The outer shell of a drone motor's rotor closes the magnetic circuit behind the magnets and holds them against their own pull.

Heights are from the motor's foot:
- 28 arc magnets, each 6 mm wide, about 2 mm thick and 1.6 g, from 19 to 37 mm. Their outer faces lie on a 66.74 mm diameter, and they are bonded in.
- An aluminium cap closes the top. Its 66.84 mm spigot enters from above, and its shoulder, 70 mm across, rests on the shell at 41 mm.
- The fixed flange below, 64 mm across, ends at 10 mm.
- Balancing putty needs a place inside, below the magnets.
- Speed: 6,800 rpm at most. Every gram turns and flies, so keep it light.
- Damp outdoor air.
- Volume: 1,200 a year.

The shell must conduct flux, which calls for steel. Mild steel S235 does it cheaply. Turning gives the bore its fit and keeps it true to the outside, and paint keeps off rust. The bore is masked for painting, since a coat would fill the magnets' 0.03 mm gap and tighten the press fit; the steel left bare inside is brushed with paint once the magnets are bonded in.

The bore is 66.8 mm: 0.04 mm of interference on the cap's spigot, and 0.03 mm a side for the magnets' adhesive. The outside is 70 mm, flush with the cap, so the wall is 1.6 mm. With about 1 T at the magnets, half a magnet's flux gives 1 × 3 / 1.6 = 1.9 T in the wall. That is near saturation. I accept it for a mass of 73 g, and the ring's length beyond the magnets takes some of the flux.

At 6,800 rpm, spinning adds under 10 MPa of hoop stress to the press fit's 0.04 / 66.8 × 210,000 = 126 MPa at most, which S235 bears.

The ring is 27 mm long, from 14 to 41 mm. It clears the flange by 4 mm and leaves a 5 mm skirt below the magnets for putty. All edges have 0.3 mm chamfers.

The model, in CadQuery:

```python
"""Flux ring. z = 0 is its lower end, 14 mm above the motor's foot."""

import cadquery as cq

EDGE = 0.3
BELL_D = 70
RING_BORE, RING_Z0, RING_Z1 = 66.8, 14, 41

length = RING_Z1 - RING_Z0

result = (
    cq.Workplane("XY")
    .circle(BELL_D / 2)
    .circle(RING_BORE / 2)
    .extrude(length)
    .faces("<Z or >Z")
    .edges()
    .chamfer(EDGE)
)
```
